A drone's landing leg is folded by hand before and after each flight, through about 100 degrees. Its pivot hole needs a plain bearing.

- Pin: steel, 4.96 across, fixed at both ends.
- Leg: laminate, 6 thick, with a hole of 8.0. Both sides have a washer seat 0.45 deep round the hole. The spring washers must press on the leg and not on the bearing.
- When the aircraft's weight rests on the foot, 45 N acts 403 from the pivot and a lock pin 33 away reacts it. The pivot then carries about 550 N, without turning.
- Dust and splashes; nobody will oil it.
- It must stay in the leg without glue.
- Two per aircraft, 400 a year.

Acetal runs dry on steel and does not mind water, which suits a joint that is never oiled. The load comes only when the leg is still: 550 N on 4.96 x 5 is 22 MPa, which solid acetal holds.

The outside is 8.08, an interference of 0.08 that keeps the bush in the leg. Pressing it in may close the bore by as much, so I ream it to 5.1, and the pin still has about 0.06 of clearance.

Between the washer seats the leg is 5.1 thick. The bush is 5.0 long, so it ends just below both seats and the washers bear on the leg. One outer edge has a 0.4 chamfer to start it into the hole.

It is a plain ring, so it is turned, reamed and parted off from bar in one chucking.

The model, in OpenSCAD:

```openscad
// Leg bush.

$fn = 96;

PIVOT_D = 5;
BUSH_D = 8;
LEG_T = 6;
FRICTION_SEAT = [10.4, 0.45];

BUSH_OUTSIDE = BUSH_D + 0.08;
BUSH_BORE = PIVOT_D + 0.1;
BUSH_LENGTH = LEG_T - 2 * FRICTION_SEAT[1] - 0.1;

r = BUSH_OUTSIDE / 2;

// A round piece from its half section: radius and z.
module turned(profile) {
    rotate_extrude()
        polygon(profile);
}

turned([
    [BUSH_BORE / 2, 0],
    [r, 0],
    [r, BUSH_LENGTH - 0.4],
    [r - 0.4, BUSH_LENGTH],
    [BUSH_BORE / 2, BUSH_LENGTH]
]);
```
